- Leads air from a robot vacuum's dust box to the blower's inlet, at up to 4000 Pa below the room's pressure.
- Datum: x from the robot's axis to the tail, y across, z from the floor; mm.
- It stands on a flat chassis shelf at z 39.5, on a foam seal 1.5 thick.
- Dust box outlet: 46 wide, z 40.5 to 49.5, with a foam ring 3 thick and 5 wide whose base lies at x 76.5. The box slides past from above.
- Chassis wall: 2.5 thick from x 78.5, with a notch 60.4 wide and open at the top, z 39.5 to 56.5, for the duct to pass and close.
- Blower: inlet 32 across at (119, 0), underside z 54.5, with a foam ring 4 thick and 46 across between.
- Chassis bosses: 2.2 screws at (87, ±32), top z 49.5.
- Fine dust only. 50,000 a year.

The shelf is already there, so it can be the duct's floor. That turns the part into an open hood, which a two-part mould makes in ABS without slides.

- Inside it is 46 mm wide and 9 mm high at the mouth, like the outlet, and ends in a half circle round the blower's eye.
- The front plate is 60 mm wide and reaches z 56.5, so it fills the notch. Its face at x 78.5 squeezes the outlet's foam from 3 to 2 mm.
- The rim stands at z 40.5 and squeezes the shelf's foam from 1.5 to 1 mm. The ring under the blower goes from 4 to 2.7 mm.
- Suction acts on about 1900 mm² of roof: 4000 Pa × 0.0019 m² = 7.6 N, downward. It helps the seal, and two screws are enough.
- At the mouth the mould's halves meet along the air's passage, so its sides lean 3 degrees.
- The wall's outside leans inward by 1 degree on its way up, but not under the two screw ears. Only the mould's lower half reaches there, and the same lean would catch in it: 9 mm × tan 1° = 0.16 mm of undercut. So the strip of wall under each ear leans 1 degree outward instead, from y ±25 at the rim to ±25.16 at the ear. The mould's halves meet along the strip's two edges as well, so these lean 3 degrees: 9 mm × tan 3° = 0.47 mm each, which widens the strip from 6.4 mm at the ear to 7.3 mm at the rim.

The part in CadQuery (millimetres):

```python
"""Fan duct. ."""

import math
import cadquery as cq

THIN = 2.0
DRAFT, DEEP_DRAFT = 1.0, 0.6
SHUT_OFF = 3  # draft of the edges along which one half of a mould shuts on the other
THIN_COVE = THIN / 2
BIG, SMALL = 2.9, 2.2  # thread-forming screws
CLEAR = {BIG: 3.3, SMALL: 2.6}
BAY_Z = 56.5  # top of the chassis wall whose notch the duct closes
WELL_X1 = 78.5
SHELF_Z = 39.5

OUTLET_Y = 23
OUTLET_Z0 = SHELF_Z + 1
OUTLET_Z1 = 49.5
FAN_X = 119
FAN_Z0 = 54.5
EYE_D = 32
DUCT_SCREWS = [(87, 32), (87, -32)]

FAN_SEAL_Z = FAN_Z0 - 2.7
EAR_W = 6.4  # width of the screw ears


def level(z):
    return cq.Workplane("XY", origin=(0, 0, z))


def duct_plan(inset):
    r = OUTLET_Y + THIN - inset
    x = WELL_X1 - 3 * inset
    return (
        level(OUTLET_Z0)
        .moveTo(x, -r)
        .lineTo(FAN_X, -r)
        .threePointArc((FAN_X + r, 0), (FAN_X, r))
        .lineTo(x, r)
        .close()
    )


def duct_room():
    room = duct_plan(THIN).extrude(OUTLET_Z1 - OUTLET_Z0, taper=SHUT_OFF)
    return room.faces(">Z").edges().fillet(THIN_COVE)


def ear_walls():
    """A block across the duct, whose ends are the strips of wall under the ears. The mould's lower half forms them, so they lean outward on their way up."""
    height = OUTLET_Z1 - OUTLET_Z0
    x, y0 = DUCT_SCREWS[0][0], OUTLET_Y + THIN
    y1 = y0 + height * math.tan(math.radians(DRAFT))
    w1 = EAR_W / 2
    w0 = w1 + height * math.tan(math.radians(SHUT_OFF))
    block = (
        cq.Workplane("YZ", origin=(x, 0, 0))
        .polyline([(-y0, OUTLET_Z0), (y0, OUTLET_Z0), (y1, OUTLET_Z1), (-y1, OUTLET_Z1)])
        .close()
        .extrude(EAR_W, both=True)
    )
    strip = (
        cq.Workplane("XZ")
        .polyline([(x - w0, OUTLET_Z0), (x + w0, OUTLET_Z0), (x + w1, OUTLET_Z1), (x - w1, OUTLET_Z1)])
        .close()
        .extrude(y1 + 5, both=True)
    )
    return block.intersect(strip)


duct = duct_plan(0).extrude(OUTLET_Z1 + THIN - OUTLET_Z0, taper=DRAFT)
flange = (
    level(OUTLET_Z0)
    .center(WELL_X1 + 2.3 / 2, 0)
    .rect(2.3, 60)
    .extrude(BAY_Z - OUTLET_Z0, taper=DEEP_DRAFT)
)
duct = duct.union(flange)

# cove where the duct meets the flange
duct = duct.edges(
    cq.selectors.BoxSelector(
        (WELL_X1 + 2, -OUTLET_Y - THIN - 1, OUTLET_Z0 + 1),
        (WELL_X1 + 3, OUTLET_Y + THIN + 1, OUTLET_Z1 + THIN + 1),
    )
).fillet(THIN_COVE)

# screw ears
ears = (
    level(OUTLET_Z1)
    .pushPoints([(x, y * 3 / 4) for x, y in DUCT_SCREWS])
    .slot2D(DUCT_SCREWS[0][1] / 2 + EAR_W, EAR_W, 90)
    .extrude(THIN)
)
duct = duct.union(ears).union(ear_walls()).cut(duct_room())

# fan seat, eye and screw holes
seat = level(OUTLET_Z1 + THIN).center(FAN_X, 0).circle((EYE_D + 15) / 2).extrude(FAN_SEAL_Z - OUTLET_Z1 - THIN)
eye = level(OUTLET_Z1).center(FAN_X, 0).circle(EYE_D / 2).extrude(FAN_SEAL_Z - OUTLET_Z1)
holes = level(OUTLET_Z1).pushPoints(DUCT_SCREWS).circle(CLEAR[SMALL] / 2).extrude(FAN_SEAL_Z - OUTLET_Z1)
duct = duct.union(seat).cut(eye).cut(holes)

result = duct
```
